Clippings from a mower's deck must not reach the electrics above a steel floor, yet a lift lever has to pass through that floor and swing. The lever is 6 mm thick and moves lengthwise along the middle of a slot 106 mm long and 10 mm wide, while an actuator's rod passes 11 mm above the floor; a pair of these parts, one from each long side, closes the slot, so 200 are needed a year, for use in damp and dust.

The seal has to close a slot and still let a moving lever through, so it must be soft. Closed-cell EPDM foam gives way easily and doesn't soak up water. A self-adhesive back holds it on the floor without screws.

Each lip is a plain rectangle, 20 × 126 mm, cut flat from 8 mm sheet. Its free edge lies on the slot's centre line, where it meets the opposite lip. Of its width, 5 mm covers half the slot and 15 mm is left for the adhesive. It runs 10 mm past the slot at each end.

The lever pushes each lip back by only 3 mm, and the foam closes again behind it. At 8 mm thick the lip stays 3 mm below the actuator's rod.

The model, in FreeCAD:

```python
"""Lever seal. One of two foam lips that close the lever's slot and give way to it; origin at the middle of its edge"""

import FreeCAD as App
import Part
from FreeCAD import Vector

LIP_SEAL = (20, 126, 8)

width, length, thickness = LIP_SEAL
radius = 1

lip = Part.makeBox(width, length, thickness, Vector(0, -length / 2, 0))
corners = [e for e in lip.Edges if e.BoundBox.ZLength > thickness / 2]
result = lip.makeFillet(radius, corners)
Part.show(result)
```
